Each of a drone's six removable arms plugs into one of these, 720 a year, and a rotor 475 mm beyond its outer face lifts with up to 80 N. Measured inward from that face, it receives a 30 mm spigot 55 deep with a cone, 15° to the axis, over the first 6 mm, guided by a 4 mm pin 21 in, then a 30 mm electrical receptacle that ends 68 in and is set by a second pin at 59.5; a hand collar screws on outside over M42 × 1.5, 10 long, with a 2 mm rubber ring behind it. Two 1.5 mm frame plates, their inner faces 40 apart about the axis, offer metal from 108 to 174 in, and a thin shell surrounds it from 14.5 inward, with a 39.6 mm bore that starts to widen 47 to 61 in, depending on the arm.

Everything here is concentric, so it is turned from 6061 tube, 160 mm long; the mill adds the seats with their threads, and the pins' holes are drilled and reamed in a jig.

Two rings, 43 mm across and 34.5 mm apart, have flats for the frame plates. The rotor loads the outer one with 80 × 630.5 / 34.5 = 1.46 kN. Low bosses, 5.95 mm across, enter reamed holes in the plates and place the socket, so the M4 screws through them only clamp.

Between rings and mouth the tube is 32 mm outside. Its thinnest wall, 1 mm round the 30 mm bore, is loaded most at the receptacle. There 43 N m gives 59 MPa, far below yield.

The wall grows to 39.2 mm outside where it has work to do: behind the thread, where it also fits the shell with 0.2 mm for glue, and round the spigot's nose. Both pins are pressed into these thick parts. A groove behind the thread keeps the rubber ring.

CAD program (build123d, mm):

```python
"""Socket.

Its outer face lies on z = 0 and the rest toward -z; the frame plates lie on its +x and -x sides.
SEAT_R and COUPLING_R, where the screws and the outer face lie, are measured from the drone's centre.
"""

import math
from build123d import *

GLUE = 0.2  # bond line on the shells
WALL = 1.2
STUB_D = 42
RING_H = 20  # the ring plates lie on the sockets' flats
SEAT_R = (169.5, 204)  # the two screws of each socket
LOCATOR_HOLE, LOCATOR_PLAY, LOCATOR_H, LOCATOR_LEAD = 6, 0.05, 1.2, 0.3  # round each of them a boss enters a reamed hole of the ring plate
COUPLING_R = 325
THREAD_D = 42
THREAD_L = 10
SOCKET_L, SOCKET_D, SOCKET_BORE, SOCKET_SEAT_L, SOCKET_LAND_L, SOCKET_RING_D, SOCKET_RING_W = 160, 32, 29, 68, 27, 43, 9
SOCKET_LAND_D = STUB_D - 2 * (WALL + GLUE)
SOCKET_BAND = (-53, -64)  # a second land, round the spigot's nose
PILOT_D = 30
CONE_L = 6
CONE_ANGLE = 15
LOCK_W = 2.6
LOCK_RIB = 1.4
KEY_D, KEY_L, KEY_R, KEY_PRESS, KEY_Z = 4, 6, 13.4, 0.02, (-21, -59.5)  # two radial pins clock the spigot and the receptacle
LEAD_IN = 1
EDGE = 0.5
ON = (Align.CENTER, Align.CENTER, Align.MIN)


def bends(points, closed=False):
    """For each corner (point, radius): where its arc begins, its middle and its end, and the headings in and out."""
    out = []
    for k in range(len(points)) if closed else range(1, len(points) - 1):
        (a, _), (p, r), (b, _) = points[k - 1], points[k], points[(k + 1) % len(points)]
        u, v = (p - a).normalized(), (b - p).normalized()
        half = math.radians(u.get_angle(v)) / 2
        middle = p + (v - u).normalized() * (r / math.cos(half) - r) if r else p
        out.append((p - u * r * math.tan(half), middle, p + v * r * math.tan(half), u, v))
    return out


def outline(points):
    """A polygon of (x, y) or (x, y, corner radius), anticlockwise whichever way it is given."""
    if sum(a[0] * b[1] - a[1] * b[0] for a, b in zip(points, points[1:] + points[:1])) < 0:
        points = points[::-1]
    arcs, edges = bends([(Vector(p[0], p[1]), p[2] if len(p) > 2 else 0) for p in points], True), []
    for (start, middle, end, _, _), following in zip(arcs, arcs[1:] + arcs[:1]):
        if (end - start).length > 1e-6:
            edges.append(Edge.make_three_point_arc(start, middle, end))
        if (following[0] - end).length > 1e-6:
            edges.append(Edge.make_line(end, following[0]))
    return Face(Wire(edges))


def section(points):
    """Half the section of a round piece about z, as (radius, z)."""
    return Plane.XZ * outline(points)


SEAT_Z = [r - COUPLING_R for r in SEAT_R]
LOCK_Z = -THREAD_L - LOCK_W  # far side of the lock ring's groove


def cone_r(z):
    return PILOT_D / 2 + (z + CONE_L) * math.tan(math.radians(CONE_ANGLE))


KEYS = [Pos(0, KEY_R, z) * Rot(-90, 0, 0) for z in KEY_Z]  # on +y, with z pointing outward

wall, land, thread, ring, half = SOCKET_D / 2, SOCKET_LAND_D / 2, THREAD_D / 2, SOCKET_RING_D / 2, SOCKET_RING_W / 2
boss, top = (LOCATOR_HOLE - LOCATOR_PLAY) / 2, RING_H + LOCATOR_H
locator = section([(0, RING_H), (boss, RING_H), (boss, top - LOCATOR_LEAD), (boss - LOCATOR_LEAD, top), (0, top)])
with BuildPart() as socket:
    revolve(section([
        (cone_r(0), 0), (thread - LEAD_IN, 0), (thread, -LEAD_IN), (thread, -THREAD_L), (land, -THREAD_L),
        (land, LOCK_Z), (thread, LOCK_Z), (thread, LOCK_Z - LOCK_RIB), (land, LOCK_Z - LOCK_RIB), (land, -SOCKET_LAND_L), (wall, -SOCKET_LAND_L),
        (wall, SOCKET_BAND[0]), (land, SOCKET_BAND[0]), (land, SOCKET_BAND[1]), (wall, SOCKET_BAND[1]),
        (wall, SEAT_Z[1] + half), (ring, SEAT_Z[1] + half), (ring, SEAT_Z[1] - half), (wall, SEAT_Z[1] - half),
        (wall, SEAT_Z[0] + half), (ring, SEAT_Z[0] + half), (ring, -SOCKET_L), (SOCKET_BORE / 2 + EDGE, -SOCKET_L), (SOCKET_BORE / 2, EDGE - SOCKET_L),
        (SOCKET_BORE / 2, -SOCKET_SEAT_L), (PILOT_D / 2, -SOCKET_SEAT_L), (PILOT_D / 2, -CONE_L)]), Axis.Z)
    with Locations(*[(way * (RING_H + 5), 0, z) for way in (1, -1) for z in SEAT_Z]):  # flats for the ring plates
        Box(10, SOCKET_RING_D, SOCKET_RING_W + 2, mode=Mode.SUBTRACT)
    for place in (Pos(0, 0, z) * Rot(0, way * 90, 0) for way in (1, -1) for z in SEAT_Z):
        revolve(place * locator, Axis.Z.located(place))
    with Locations(*[(0, 0, z) for z in SEAT_Z]):  # M4
        Cylinder(2, SOCKET_RING_D, rotation=(0, 90, 0), mode=Mode.SUBTRACT)
    with Locations(*KEYS):
        Cylinder((KEY_D - KEY_PRESS) / 2, 2 * KEY_L, align=ON, mode=Mode.SUBTRACT)

result = socket.part
```
